Please house a bought camera module for a drone. Measure from the middle of the case's open back.

The module's board is 28 x 28 x 1.6 mm. From the board's upper face the lens body is 16 mm across down to 9 mm, then 14 mm across down to 16 mm. The lens looks out of the front. A 3 mm cable leaves sideways, towards -x, from a socket on top of the board, in line with the lens and 3 mm above the board's upper face.

A back plate, 47 x 40 mm, closes the case. It has M2 threads 4 mm deep at (±20, ±16.5) mm, and four pegs at (±12, ±12) that reach 6 mm in and press on the board. The case shakes with the rotors and gets the odd splash. Weight counts. Forty are needed each year.

The pegs fix the board's height: its upper face must lie 6 mm deep. The recess is 28.5 mm square and 8.1 mm deep, with a 2.25 mm ledge round a 24 mm square well for the lens body. A 7.6 mm recess would leave the pegs no squeeze: 7.6 - 1.6 - 6 = 0 mm, so one printed 0.2 mm too deep would let the board rattle. So the board rests on a soft foam strip, 2 mm wide and 1 mm thick, on the ledge; it squeezes the strip to 8.1 - 1.6 - 6 = 0.5 mm and stays 6 mm deep.

The case is 21 mm deep with a 2 mm front. The lens passes a 14.6 mm hole and stands 1 mm proud, so the rim cannot cut into the picture. M2 x 25 screws go in from the front and leave 4 mm for the back plate's threads.

The corners beside the screws are cut away down to a 3 mm flange under the heads, which saves weight and long narrow holes. A 5 mm notch in one side lets the cable out. Left open, the notch round the 3 mm cable and the 0.3 mm gap round the lens would let a splash reach the board. Both are filled with neutral-cure silicone of the alkoxy kind, which spares the board's copper, once the camera is in; round the lens it is wiped flush with the front. A thin bead of it on the case's rim seals the back plate. Powder-printed PA12, open side up, suits the stepped inside.

The model, in OpenSCAD:

```openscad
// Camera case.

$fn = 96;

BOARD_T = 1.6;
FOAM_T = 0.5;  // the 1 mm foam strip under the board, squeezed
WALL = 2;
CAMERA = [45, 38, 21];
CAMERA_SCREWS = [for (sx = [1, -1], sy = [1, -1]) [sx * 20, sy * 16.5]];
CAMERA_BOARD = 28;
CORNER_R = 2;
eps = 0.01;

// a box cut down from the top face, z = 0
module pocket(x, y, depth) {
    translate([-x / 2, -y / 2, -depth])
        cube([x, y, depth + eps]);
}

module through_hole(r) {
    translate([0, 0, -CAMERA[2] - eps])
        cylinder(r = r, h = CAMERA[2] + 2 * eps);
}

module case() {
    difference() {
        translate([0, 0, -CAMERA[2]])
            linear_extrude(CAMERA[2])
                offset(r = CORNER_R)
                    square([CAMERA[0] - 2 * CORNER_R, CAMERA[1] - 2 * CORNER_R], center = true);

        for (p = CAMERA_SCREWS) {
            translate([p[0] + sign(p[0]), p[1] + sign(p[1]), 0])  // channels for the screws
                pocket(5.5, 5.5, CAMERA[2] - 3);
            translate(p)
                through_hole(1.2);
        }

        pocket(CAMERA_BOARD + 0.5, CAMERA_BOARD + 0.5, 6 + BOARD_T + FOAM_T);
        pocket(CAMERA_BOARD - 4, CAMERA_BOARD - 4, CAMERA[2] - WALL);
        through_hole(7.3);

        translate([-CAMERA[0] / 2, 0, 0])  // cable notch, filled with silicone round the cable
            pocket(20, 5, 5.5);
    }
}

case();
```
